At the top of a lifting link, a rod end has to be held between the link's two steel plates. Heights count from the plates' upper edge.

- The plates are 24 mm apart. Their band is 44 mm deep here, with 8.5 mm holes for M8 bolts at ±17 mm from the middle, 10 and 31 mm down.
- The rod end has an M20 × 1.5 stud. Its ball's centre is 42.5 mm up, and the stud ends 35.5 mm down.
- A thin nut, 30 mm across flats, locks the stud from above. It must seat on one firm face.
- The plates may sit 0.5 mm off through bolt play, their cut edges vary by 0.3 mm, and their coat adds 0.1 mm.
- Load at the ball: 3.5 kN along the stud and 1.6 kN sideways.
- Three per platform, 180 a year.

What decides this block is the lock nut. It is wider than the gap and would touch the plates if they stood level with the block. Bolt play, cut edge and coat add up to 0.9 mm, so the block stands 1.5 mm proud. At least 0.6 mm is left, and the nut always bears on machined steel.

The material is C45, milled all round from flat bar to 52 × 45.5 × 24 mm. Its faces set the plates' spacing, and its lower end is flush with their band.

The M20 × 1.5 thread runs right through. The stud engages 37 mm of it, nearly two diameters, which also gives the side load a long hold. The thread leaves only 2 mm of wall towards each plate, but the plates are clamped over those walls.

Four 8.5 mm holes lie 11.5 and 32.5 mm under the top face. Between each and the thread 2.7 mm of steel remain, so the holes are drilled square to the faces.

The part in FreeCAD (millimetres):

```python
"""Crown block. Origin in the middle of its top face, where the rod end screws in, 1.5 mm above the plates' upper edge; y points up along the stud, z across the gap.

LINK_TOP and CROWN_TOP count from the pins at the link's foot."""

import FreeCAD as App
import Part
from FreeCAD import Vector

LINK_GAP = 24
LINK_BAND = 44
LINK_TOP = 406.5
CROWN_BOLTS = [(x, LINK_TOP - y) for x in (-17, 17) for y in (31, 10)]
LINK_HOLE = 8.5
CROWN_W = 52
CROWN_PROUD = 1.5  # the rod end's nut bears on the milled block alone: bolt play (0.5), cut edge (0.3) and powder (0.1) leave 0.6 over the plates
CROWN_TOP, CROWN_H = LINK_TOP + CROWN_PROUD, LINK_BAND + CROWN_PROUD
ROD_END_TH = 20  # thread

CROWN_HOLES = [(x, y - CROWN_TOP) for x, y in CROWN_BOLTS]

block = Part.makeBox(CROWN_W, CROWN_H, LINK_GAP, Vector(-CROWN_W / 2, -CROWN_H, -LINK_GAP / 2))
holes = [Part.makeCylinder(LINK_HOLE / 2, LINK_GAP, Vector(x, y, -LINK_GAP / 2)) for x, y in CROWN_HOLES]
thread = Part.makeCylinder(ROD_END_TH / 2, CROWN_H, Vector(0, -CROWN_H, 0), Vector(0, 1, 0))

result = block.cut(holes + [thread])
Part.show(result)
```
